Ten times a year we need the cover of a small line tensioner worn on the hand: it holds a slider down in its channel and anchors two coil springs behind it. Measured from the middle of its underside's front edge, it lies on a 90 x 48 mm base with a channel 32 mm wide, M3 threads at x 63.5, y ±20 and x 85, y 0, and 3 mm dowels standing 4 mm up at x 85, y ±18. The slider's neck, 7.6 mm wide and 12 mm long, travels 40 mm from the front, its 48 mm wide head riding on top while nylon lines press it down with up to 16 N and bend over the front edge; the springs end at x 79.5, y ±10.5, 8.8 mm up, and pull 2.8 N each through wire links whose eyes measure 2.7 mm outside.

Two rails with a post across their rear end do both jobs in one piece of 6061. The slot is 8 mm wide, 0.2 mm a side over the neck, because the neck only passes here and isn't guided. The rails are 3 mm thick and overhang the channel by 12 mm. Even with 8 N right at the edge of each, a 12 mm length sees no more than 96 / 18 = 5.3 MPa. Their front edge is rounded to 1 mm for the lines.

The post is 10 mm thick and 11 mm higher than the rails, with holes of 2.8 mm, so that a link's eye can be pushed through from behind. Its screw sits in a counterbore 7 mm deep, and the dowel holes are a slip fit at 3.03 mm. In milling, underside, slot and holes come first, while the blank is stiff; the rails are thinned last.

The model, in build123d:

```python
"""Rail frame. The origin lies 12.7 mm below the middle of its underside's front edge."""

from build123d import *

BLOCK_L, BLOCK_W, BASE_H, RAIL_T, POST_H, POST_L, POST_R = 90, 48, 12.7, 3, 11, 10, 6
RAIL_TOP = BASE_H + RAIL_T
BLOCK_H = RAIL_TOP + POST_H
SLOT_W, RAIL_NOSE_R = 8, 1
SLOT_CORNER_R = 2
HOLE_PITCH = 7
HOLE_Z = 21.5
POST_HOLE_D = 2.8
SPRING_Y = 1.5 * HOLE_PITCH
M3_CLEAR = 3.4
M3_SINK_D = 6.3
RAIL_SCREW_X = 63.5
RAIL_SCREW_Y = 20
POST_SCREW_X, POST_CBORE_D = BLOCK_L - POST_L / 2, 7
POST_CBORE_H = 7
DOWEL_Y = 18
DOWEL_SLIP_D = 3.03
DOWEL_HOLE_L = 5
RAIL_SCREWS = [(RAIL_SCREW_X, side * RAIL_SCREW_Y) for side in (-1, 1)]
DOWELS = [(POST_SCREW_X, side * DOWEL_Y) for side in (-1, 1)]
ON_FLOOR = (Align.CENTER, Align.CENTER, Align.MIN)
FROM_FRONT = (Align.MIN, Align.CENTER)

with BuildPart() as frame:
    with BuildSketch(Plane.XY.offset(BASE_H)):
        Rectangle(BLOCK_L, BLOCK_W, align=FROM_FRONT)
        with BuildSketch(mode=Mode.SUBTRACT) as slot:
            Rectangle(BLOCK_L - POST_L, SLOT_W, align=FROM_FRONT)
            fillet(slot.vertices().group_by(Axis.X)[-1], SLOT_CORNER_R)
    extrude(amount=RAIL_T)
    # the lines run over the rails' front edge
    fillet(frame.edges().filter_by(Axis.Y).group_by(Axis.X)[0].group_by(Axis.Z)[-1], RAIL_NOSE_R)
    with BuildSketch(Plane.XY.offset(RAIL_TOP)):
        with Locations((POST_SCREW_X, 0)):
            Rectangle(POST_L, BLOCK_W)
    extrude(amount=POST_H)
    fillet(frame.edges().filter_by(Axis.X).group_by(Axis.Z)[-1], POST_R)
    with Locations(*[(x, y, RAIL_TOP) for x, y in RAIL_SCREWS]):
        CounterSinkHole(M3_CLEAR / 2, M3_SINK_D / 2, counter_sink_angle=90)
    with Locations((POST_SCREW_X, 0, BLOCK_H)):
        CounterBoreHole(M3_CLEAR / 2, POST_CBORE_D / 2, POST_CBORE_H)
    with Locations(*[(x, y, BASE_H) for x, y in DOWELS]):
        Cylinder(DOWEL_SLIP_D / 2, DOWEL_HOLE_L, align=ON_FLOOR, mode=Mode.SUBTRACT)
    with Locations(Plane.YZ.offset(BLOCK_L)):
        with Locations((-SPRING_Y, HOLE_Z), (SPRING_Y, HOLE_Z)):
            Hole(POST_HOLE_D / 2)

result = frame.part
```
